At both ends of a robot elbow's travel, this piece on the upper arm meets a hard plastic buffer on the elbow. Radii are from the elbow's axis, depths from the upper arm's flat face.

- It sits on a hardened 6 mm m6 dowel at radius 50.5, which stands 8 out of that face.
- It runs in a groove of the elbow, 12 wide at mean radius 50.5. The groove opens 1 from the face, and its floor is 9 from it.
- Two polyurethane buffers, 10 wide, fill the groove's depth at its ends. Their end faces are radial.
- Load up to 4 kN along the groove, from either side, without digging into the buffers.
- It must not work loose.
- Quantity: 300 a year.

A bare 6 mm dowel would meet the buffer along a line and dig in, so the load needs a flat face. I cut a small piece of a ring from 8 mm S355 plate on the laser: 11 wide, 12 long at radius 50.5. Its ends are radial like the buffers', so they meet flat in both directions.

The width leaves 0.5 mm to each side of the groove. With its back on the arm's face, the 8 mm thickness stops 1 mm short of the groove's floor and puts 7 mm of height against the buffer. Over the buffer's 10 mm width, 4 kN then gives 57 MPa.

The hole is reamed to 5.98, so the dowel presses in and nothing else is needed to hold the shoe. Steel is left 2.5 mm thick beside the hole and 3 mm before and behind it. Pressure on the dowel is 4,000 / (6 × 8) = 83 MPa, well within S355. Zinc protects the outside; the bore is plugged for plating to keep its fit.

The part in CadQuery (millimetres):

```python
"""Stop shoe. Its back, which lies on the upper arm's face, is at z = 8."""

import math
import cadquery as cq

STOP_PIN = (6, 35)
SHOE = (11, 12, 8)
PIN_UNDER = 0.02
ELBOW_STOP_R = 50.5


def shoe_blank():
    """About the elbow's axis. Its end faces are radial, and meet the buffers flat."""
    half = SHOE[1] / 2 / ELBOW_STOP_R
    inner, outer = ELBOW_STOP_R - SHOE[0] / 2, ELBOW_STOP_R + SHOE[0] / 2
    c, s = math.cos(half), math.sin(half)
    return (
        cq.Workplane("XY")
        .moveTo(outer * c, -outer * s)
        .threePointArc((outer, 0), (outer * c, outer * s))
        .lineTo(inner * c, inner * s)
        .threePointArc((inner, 0), (inner * c, -inner * s))
        .close()
        .extrude(SHOE[2])
        .edges("|Z")
        .fillet(0.5)
    )


def make_stop_shoe():
    return (
        shoe_blank()
        .faces(">Z")
        .workplane(origin=(ELBOW_STOP_R, 0, 0))
        .hole(STOP_PIN[0] - PIN_UNDER)
    )


result = make_stop_shoe()
```
